This is the middle of a micro servo's IP67 housing, clamped between two covers by four 1.7 mm screws at x ±12.55, y ±4.7 mm, with a 0.6 mm cord sealing each joint; it stays within 29.5 x 14 mm. Heights count from the lower joint; the upper is at 17.2. A 10 x 15 mm motor with a 3.4 x 0.5 mm nose, shedding 0.7 W in steady work and 15 W at stall, which is cut off after some seconds, stands at x 5.825, front face at 15.85; its 2.1 mm pinion ends at 17.8 and meshes with a 9.5 mm wheel at x 0.35, underside 17.1. That wheel's pin sits in a 3 x 1.2 mm socket from 15.85. A 1.2 mm pin starts at x 6.35, height 18.25, inside a 4.4 mm gear bore that ends at 19.4; that gear's 9.9 mm wheel starts at 17.95. At x -6.7 come a 7 x 2 mm bearing on a 0.15 mm shim and a floor at 14.6, a potentiometer with its face at 11.9, a 3.2 mm collar and two 1.4 mm screws 5 mm to either side along x, and a steel stop ring passing on 0.59 N m. A 9.6 mm wide circuit board lies on a ledge in the lower cover, its top at 0.45, and must be kept down. We need 30,000 a year.

Everything here locates on one piece, so I mould it in PA6-GF30 with a straight pull, parted near the upper joint. A 1 mm deck divides gears from motor.

The 1.2 mm pin stands almost over the motor shaft. A 4 mm hood carries it, hollow for the pinion and cut open toward the wheel. Two blocks, 4 mm long, rise from the deck to back the stop ring. Below, a saddle nearly 12 mm long holds the motor in heat-conducting adhesive, for its drafted bore is 0.04 to 0.25 mm wider, and leads its heat to the side walls, and four ribs stiffen those walls.

The upper joint is a spigot with a 0.8 mm wall; the lower is a bore with a rebate 0.45 mm wide, which squeezes the cord by 25 %. The cord then seals without relying on screw force. The 1.8 mm screw holes are cored from both ends and meet halfway, so each core pin stays short.

The part in build123d (millimetres):

```python
"""Middle case. z = 0 lies 2.5 mm below the lower joint, so z is the brief's height plus 2.5."""

import math
from collections import namedtuple
from build123d import *

LENGTH, WIDTH, CORNER_R = 29.5, 14.0, 1.4
WALL, DRAFT = 1.1, 0.5
SLOPE = math.tan(math.radians(DRAFT))
LOW_SEAM, SEAM, SEAM_BREAK = 2.5, 19.7, 0.1
LOW_LENGTH, LOW_WIDTH = (size - 2 * SLOPE * (SEAM - LOW_SEAM) for size in (LENGTH, WIDTH))
LEAD_IN = 0.2
SCREW_X, SCREW_Y = 12.55, 4.7
SCREWS = [(i * SCREW_X, j * SCREW_Y) for i in (-1, 1) for j in (-1, 1)]
SCREW_HOLE = 1.8
PIN_REACH = (SEAM - LOW_SEAM) / 2  # two core pins meet halfway up each screw's hole
GLAND_W = 0.45
GLAND_H = 0.85
GLAND_LEAD = 0.1
SPIGOT_T, SPIGOT_PLAY, SPIGOT_GRIP = 0.8, 0.03, 0.8  # wall, play a side, and the straight length inside the bore
SPIGOT_H = GLAND_H + SPIGOT_GRIP + LEAD_IN
Seam = namedtuple("Seam", "length width z corner")  # corner: from a screw's axis to the spigot
TOP_JOINT, LOW_JOINT = Seam(LENGTH, WIDTH, SEAM, 1.8), Seam(LOW_LENGTH, LOW_WIDTH, LOW_SEAM, 1.9)
THINNING, CUT_THINNING, MOULDED_THINNING = 0.04, 0.06, 0.26
SHIFT, FINE_SHIFT = 0.45, 0.35
Gear = namedtuple("Gear", "module teeth shift tip thinning angle", defaults=(THINNING, 20))


def stage(module, pinion, wheel, shift, wheel_thinning):
    pair = ((pinion, shift, THINNING), (wheel, -shift, wheel_thinning))
    return [Gear(module, z, x, round(module * (z + 2 + 2 * x), 2), thinning) for z, x, thinning in pair]


def centres(pinion, wheel):
    return pinion.module * (pinion.teeth + wheel.teeth) / 2


MOTOR_PINION, WHEEL_1 = stage(0.15, 11, 62, FINE_SHIFT, MOULDED_THINNING)
PINION_1, WHEEL_2 = stage(0.2, 12, 48, FINE_SHIFT, MOULDED_THINNING)
PINION_2, WHEEL_3 = stage(0.3, 9, 31, SHIFT, CUT_THINNING)
PINION_3, OUTPUT = stage(0.3, 11, 36, SHIFT, CUT_THINNING)
PINION_2, OUTPUT = PINION_2._replace(tip=3.5), OUTPUT._replace(tip=11.1)  # topped
OUTPUT_X = -6.7
MIDDLE_X = OUTPUT_X + centres(PINION_3, OUTPUT)
FAR_X = MIDDLE_X + centres(PINION_2, WHEEL_3)
MOTOR_X = MIDDLE_X + centres(MOTOR_PINION, WHEEL_1)
FAR_PIN_D = 1.2
END_PLAY = 0.05
GEAR_GAP = 0.15
GEAR_ROOM = 0.2
SOCKET_D = 3.0
SOCKET_L = 1.2
SOCKET_SEAT_D = SOCKET_D - 0.03
Shim = namedtuple("Shim", "bore outside thickness")
BEARING_SHIM = Shim(6.0, 6.9, 0.15)
DECK_LOW, DECK = 18.35, 19.35
GEAR_1_Z = DECK_LOW + SOCKET_L + END_PLAY
WHEEL_1_T = 0.7
HOOD_D, HOOD_ROOM_D, HOOD_CEILING, FAR_PIN_Z, HOOD_TOP = 4.0, 2.5, 20.45, 20.75, 21.8
GEAR_2_Z = GEAR_1_Z + WHEEL_1_T + GEAR_GAP
Bearing = namedtuple("Bearing", "bore outside width inner_ring")
LOWER = Bearing(3.0, 7.0, 2.0, 3.9)
LOWER_Z = 17.25
LOWER_FLOOR = LOWER_Z - BEARING_SHIM.thickness
LOWER_SEAT_D = LOWER.outside - 0.012
LOWER_BOSS_D = 9.2
LOWER_BOSS_Z = 16.1
HORN_END = 2.0
BLOCK_L = 4.0
BOND = 0.1
MOTOR_D = 10.0
NOSE_D = 3.4
NOSE_L = 0.5
MOTOR_PLAY, SADDLE_LOW, SADDLE_L, RIB_T = 0.04, 6.5, 3.6, 1.0
POT_SIZE = 7.0
POT_FACE = 14.4
POT_COLLAR_D = 3.2
POT_PLAY = 0.05
POT_EAR_PITCH = 10.0
POT_SEAT_W, POT_SEAT_D = 3.4, 5.2
POT_SCREWS = [OUTPUT_X + side * POT_EAR_PITCH / 2 for side in (-1, 1)]
POT_PILOT_D = 1.1
POT_PILOT_L = 3.3
BOARD_W = 9.6
BOARD_T = 0.8
BOARD_Z = 2.15
BOARD_TOP = BOARD_Z + BOARD_T
BOARD_RIB_PITCH, BOARD_RIB_Y, SHORT = 2.8, 3.85, 0.15  # the ribs stop short of board and spigot
OUTPUT_AXIS = Axis((OUTPUT_X, 0, 0), (0, 0, 1))
UP = (Align.CENTER, Align.CENTER, Align.MIN)
DOWN = (Align.CENTER, Align.CENTER, Align.MAX)


def level(z):
    return Plane.XY.offset(z)


def octagon(length, width, corner, grow=0.0, z=0.0):
    """The inside outline of the case: its corners are cut off at a distance from the screws."""
    x, y = length / 2 + grow, width / 2 + grow
    reach = SCREW_X + SCREW_Y - (corner - grow) * math.sqrt(2)
    with BuildSketch(level(z)) as outline:
        Rectangle(2 * x, 2 * y)
        chamfer(outline.vertices(), x + y - reach)
        fillet(outline.vertices(), max(1.0 + grow, 0.4))
    return outline.sketch


def spigot_outline(joint, grow=0.0, z=0.0):
    inset = 2 * (WALL + SPIGOT_PLAY)
    return octagon(joint.length - inset, joint.width - inset, joint.corner, grow, z)


def spigot(joint):
    """Still solid, with its lead-in"""
    with BuildPart() as plug:
        extrude(spigot_outline(joint, z=joint.z), amount=SPIGOT_H)
        chamfer(plug.edges().group_by(Axis.Z)[-1], LEAD_IN)
    return plug.part


def gland(joint):
    """The gasket's rebate, with a lead-in at its mouth"""
    with BuildPart() as rebate:
        extrude(spigot_outline(joint, GLAND_W + GLAND_LEAD, joint.z - GLAND_LEAD), amount=2 * GLAND_LEAD)
        chamfer(rebate.edges().group_by(Axis.Z)[-1], GLAND_LEAD)
        extrude(rebate.faces().sort_by(Axis.Z)[-1], amount=GLAND_H - GLAND_LEAD)
        split(bisect_by=level(joint.z))
    return rebate.part


def turned(profile, x=0.0):
    """A half section for a revolve about the upright axis at x, from (diameter, z) points."""
    with BuildSketch(Plane.XZ) as section:
        Polygon(*[(x + d / 2, z) for d, z in profile], align=None)
    return section.sketch


def middle_case_skin():
    with BuildPart() as hood:
        with BuildSketch(level(DECK)):
            with Locations((FAR_X, 0)):
                Circle(HOOD_D / 2)
            with Locations((MIDDLE_X, 0)):
                Circle(WHEEL_1.tip / 2 + GEAR_GAP, mode=Mode.SUBTRACT)
        extrude(amount=HOOD_TOP - DECK, taper=DRAFT)
    with BuildPart() as skin:
        with BuildSketch(level(SEAM)):
            RectangleRounded(LENGTH, WIDTH, CORNER_R)
        extrude(amount=LOW_SEAM - SEAM, taper=DRAFT)
        chamfer(skin.edges().group_by(Axis.Z)[0] + skin.edges().group_by(Axis.Z)[-1], SEAM_BREAK)
        add(spigot(TOP_JOINT))
        with Locations(*[(x, y, SEAM) for x, y in SCREWS]):
            Cone(SCREW_HOLE / 2, SCREW_HOLE / 2 + SLOPE * PIN_REACH, PIN_REACH, align=DOWN, mode=Mode.SUBTRACT)
        # Deck, with the far pin's hood over the motor pinion, the stop ring's blocks and the lower bearing's seat
        extrude(spigot_outline(TOP_JOINT, -SPIGOT_T, DECK), amount=SEAM + SPIGOT_H - DECK, mode=Mode.SUBTRACT)
        with Locations((FAR_X, 0, GEAR_2_Z - GEAR_ROOM)):  # room for the second wheel
            Cylinder(WHEEL_2.tip / 2 + GEAR_ROOM, SPIGOT_H, align=UP, mode=Mode.SUBTRACT)
        add(hood.part)
        with BuildSketch(level(DECK)):
            with Locations((OUTPUT_X + HORN_END + BOND, 0)):
                Rectangle(BLOCK_L, WIDTH - 2 * WALL - SPIGOT_T, align=(Align.MIN, Align.CENTER))
            with Locations((MIDDLE_X, 0)):
                Circle(WHEEL_1.tip / 2 + GEAR_ROOM, mode=Mode.SUBTRACT)
            with Locations((OUTPUT_X, 0)):
                Circle(LOWER_SEAT_D / 2 + LEAD_IN, mode=Mode.SUBTRACT)
        extrude(amount=SEAM + SPIGOT_H - DECK)
        revolve(turned([(0, LOWER_FLOOR), (LOWER_SEAT_D, LOWER_FLOOR), (LOWER_SEAT_D, DECK - LEAD_IN), (LOWER_SEAT_D + 2 * LEAD_IN, DECK), (0, DECK)], OUTPUT_X),
                OUTPUT_AXIS, mode=Mode.SUBTRACT)
        with Locations((MIDDLE_X, 0, DECK_LOW)):
            Cylinder(SOCKET_SEAT_D / 2, SOCKET_L, align=UP, mode=Mode.SUBTRACT)
        with Locations((FAR_X, 0, FAR_PIN_Z)):
            Cylinder(FAR_PIN_D / 2, HOOD_TOP - FAR_PIN_Z, align=UP, mode=Mode.SUBTRACT)
    return skin.part


def middle_case_room():
    """The room for motor, potentiometer and board, and the screws' holes"""
    with BuildPart() as seats:
        # The motor's saddle and end rib carry its heat to the walls.
        for x, size in ((MOTOR_X, (SADDLE_L, WIDTH)), (MOTOR_X + MOTOR_D / 2 + 1, (6, RIB_T))):
            with BuildSketch(level(DECK_LOW)), Locations((x, 0)):
                Rectangle(*size)
            extrude(amount=SADDLE_LOW - DECK_LOW, taper=DRAFT)
        # The potentiometer's seat runs under the lower bearing's boss, from the end wall to the motor.
        with BuildSketch(level(DECK_LOW)):
            with Locations((-LENGTH / 2, 0)):
                Rectangle(MOTOR_X + LENGTH / 2, POT_SEAT_W, align=(Align.MIN, Align.CENTER))
            with Locations((OUTPUT_X, 0)):
                Circle(POT_SEAT_D / 2)
        extrude(amount=POT_FACE - DECK_LOW, taper=DRAFT)
        with Locations((OUTPUT_X, 0, DECK_LOW)):
            Cylinder(LOWER_BOSS_D / 2, DECK_LOW - LOWER_BOSS_Z, align=DOWN)
        with Locations((MOTOR_X, 0, DECK_LOW)):
            radius = (MOTOR_D + MOTOR_PLAY) / 2
            Cone(radius + SLOPE * (DECK_LOW - SADDLE_LOW), radius, DECK_LOW - SADDLE_LOW, align=DOWN, mode=Mode.SUBTRACT)
    with BuildPart() as ribs:
        # Four ribs stiffen the walls, and their feet reach into the cover's spigot to keep the board on its ledge.
        with BuildSketch(level(DECK_LOW)), Locations((OUTPUT_X, 0)), GridLocations(BOARD_RIB_PITCH, 2 * BOARD_RIB_Y + 3, 2, 2):
            Rectangle(RIB_T, 3)
        extrude(amount=BOARD_TOP + SHORT - DECK_LOW, taper=DRAFT)
        with Locations((OUTPUT_X, 0, LOW_SEAM)), GridLocations(0, BOARD_W + 3, 1, 2):
            Box(POT_SIZE, 3, SPIGOT_H + SHORT, align=UP, mode=Mode.SUBTRACT)
    with BuildPart() as room:
        extrude(spigot_outline(LOW_JOINT, SPIGOT_PLAY, LOW_SEAM), amount=DECK_LOW - LOW_SEAM)
        draft(room.faces().filter_by(Plane.XY, reverse=True), level(LOW_SEAM), DRAFT)
        add(gland(LOW_JOINT))
        add([seats.part, ribs.part], mode=Mode.SUBTRACT)
        with Locations((MOTOR_X, 0, DECK_LOW)):
            Cylinder(NOSE_D / 2, NOSE_L + END_PLAY, align=UP)
            Cylinder(HOOD_ROOM_D / 2, HOOD_CEILING - DECK_LOW, align=UP)
        with Locations((OUTPUT_X, 0, POT_FACE)):
            Cylinder((POT_COLLAR_D + POT_PLAY) / 2, LOWER_FLOOR - POT_FACE, align=UP)
            Cone(POT_COLLAR_D / 2 + LEAD_IN, POT_COLLAR_D / 2, LEAD_IN, align=UP)
        with Locations(*[(x, 0, POT_FACE) for x in POT_SCREWS]):
            Cone(POT_PILOT_D / 2 + 0.02, POT_PILOT_D / 2 - 0.02, POT_PILOT_L, align=UP)
        with Locations(*[(x, y, LOW_SEAM) for x, y in SCREWS]):
            Cone(SCREW_HOLE / 2 + SLOPE * PIN_REACH, SCREW_HOLE / 2, PIN_REACH, align=UP)
    return room.part


with BuildPart() as case:
    add(middle_case_skin())
    add(middle_case_room(), mode=Mode.SUBTRACT)

result = case.part
```
